- Carries the turn of a door motor, in the middle of a delivery robot, out to a belt pulley at the cabinet's side. Each of the two doors has a pair.
- Datum: the shaft's inner end, which sits halfway into a rigid coupling of 8 mm bore. The coupling's M4 set screw is at 7 mm.
- A flanged ball bearing unit of 8 mm bore supports it. The balls run at 130.5 mm, and the ring's M3 set screw is at 123.5.
- The pulley has an 8 mm bore, with its belt centred at 148 mm. Its hub ends at 161.5, with an M4 set screw at 158.5.
- Up to 0.8 N m in either direction at 60 rpm; belt pull up to 50 N, plus the belt's tension.
- The pulley must come off again for service.
- 4,000 a year.

All three bores are 8 mm, so I start from ground, hardened 8 mm shafting, which fits them as bought. It is cut to 161.5 mm and faced, with 0.5 mm chamfers to lead the bores on.

Strength is ample. A torque of 0.8 N m gives 8 MPa. The belt overhangs the bearing by 17.5 mm, so 50 N adds 17 MPa in bending, which leaves plenty for the belt's tension.

The set screws are the real question. Their points are softer than hardened shafting, so they raise no burr on it and the pulley can be pulled off again. But on the full round they can't bite either, and would hold the torque by friction alone. Each end therefore gets a milled flat, 0.5 mm deep and 3.9 mm wide. The flats are 11 mm long, enough for the screw at 7 mm as well as the one 3 mm from the outer end. With equal flats, both cut on the same side in one set-up, the shaft can be fitted either way round. The bearing's ring clamps on the full round between them.

The part in FreeCAD (millimetres):

```python
"""Half shaft."""

import FreeCAD as App
import Part
from FreeCAD import Vector

SHAFT_D = 8
SHAFT_ENDS = (33, 194.5)


def block(x0, x1, y0, y1, z0, z1):
    return Part.makeBox(x1 - x0, y1 - y0, z1 - z0, Vector(x0, y0, z0))


SHAFT_L, SHAFT_FLAT, SHAFT_FLAT_L = SHAFT_ENDS[1] - SHAFT_ENDS[0], 3.5, 11  # flats for the set screws, from the axis

shaft = Part.makeCylinder(SHAFT_D / 2, SHAFT_L)
shaft = shaft.makeChamfer(0.5, [e for e in shaft.Edges if isinstance(e.Curve, Part.Circle)])
shaft = shaft.cut([block(SHAFT_FLAT, SHAFT_D, -SHAFT_D, SHAFT_D, z, z + SHAFT_FLAT_L) for z in (0, SHAFT_L - SHAFT_FLAT_L)])

result = shaft
Part.show(result)
```
